Three 5 mm heat pipes cross behind a moving drive rod, and one piece must hold them at their pitch against the housing wall and also carry the drive's end stops. Take the rod's axis at mid-height as datum, with x outward. The pipes cross at x = 15 mm, at heights of −13, 0 and +13 mm. The wall has a flat seat at x = 14.5 mm, 16 mm wide and 27 mm high, and M3 screws come through it at heights of ±6.5 mm; the wall round the seat begins at x = 13.8 mm. Behind each pipe the wall has a groove, 5.1 mm high, whose floor lies at x = 17.65 mm. The moving part reaches x = 5 mm. Rubber pads, 6 × 14 mm and 8 mm high, are bonded on above and below at x = 9.5 mm, with their free faces at ±24 mm. A hard stop puts up to about 140 N on a pad. The pipes must not be squeezed. We need 360 a year in a dry, warm housing.

The stop force has to reach the wall without passing through the soft copper pipes. Two feet, each 7 mm high and 14 mm wide, stand 1 mm proud between the pipes and bear on the wall's seat. The M3 screws pass through the feet, so tightening them loads metal on metal.

The body is a 7.5 × 14 × 32 mm block. It starts at x = 6 mm, 1 mm clear of the moving part, and its height puts the pads' faces at ±24 mm. Away from the feet it stays 0.3 mm off the wall.

Shallow grooves of 5.1 mm diameter leave 0.05 mm for glue round each pipe and set the pitch. I mill it from 6061, which conducts heat between the pipes and gives the screws 8.5 mm of thread, of which they use 5.8 mm.

CAD program (FreeCAD, mm):

```python
"""Pipe clamp. Holds a drive's three pipes at their pitch, and carries the buffers. Its screws draw two feet onto the wall, with 0.2 still free round the pipes."""

import FreeCAD as App
import Part
from FreeCAD import Vector

PIPE_D = 5
PIPE_PLAY = 0.1
PIPE_X = 15
PIPE_PITCH = 13
SADDLE_X, SADDLE_T, SADDLE_W, SADDLE_H = 6, 7.5, 14, 32
PAD_T = 1
PAD_H = 7

SIDES = (1, -1)
GROOVE_D = PIPE_D + PIPE_PLAY
PIPE_ZS = (-PIPE_PITCH, 0, PIPE_PITCH)
PAD_X = SADDLE_X + SADDLE_T + PAD_T
SADDLE_ZS = [side * PIPE_PITCH / 2 for side in SIDES]

saddle = Part.makeBox(SADDLE_T, SADDLE_W, SADDLE_H, Vector(SADDLE_X, -SADDLE_W / 2, -SADDLE_H / 2))
feet = [
    Part.makeBox(PAD_T, SADDLE_W, PAD_H, Vector(PAD_X - PAD_T, -SADDLE_W / 2, z - PAD_H / 2))
    for z in SADDLE_ZS
]
grooves = [
    Part.makeCylinder(GROOVE_D / 2, SADDLE_W, Vector(PIPE_X, -SADDLE_W / 2, z), Vector(0, 1, 0))
    for z in PIPE_ZS
]
holes = [
    Part.makeCylinder(3 / 2, 2 * PAD_X, Vector(0, 0, z), Vector(1, 0, 0))  # M3
    for z in SADDLE_ZS
]
clamp = saddle.multiFuse(feet).removeSplitter()
clamp = clamp.cut(grooves + holes).removeSplitter()

result = clamp
Part.show(result)
```
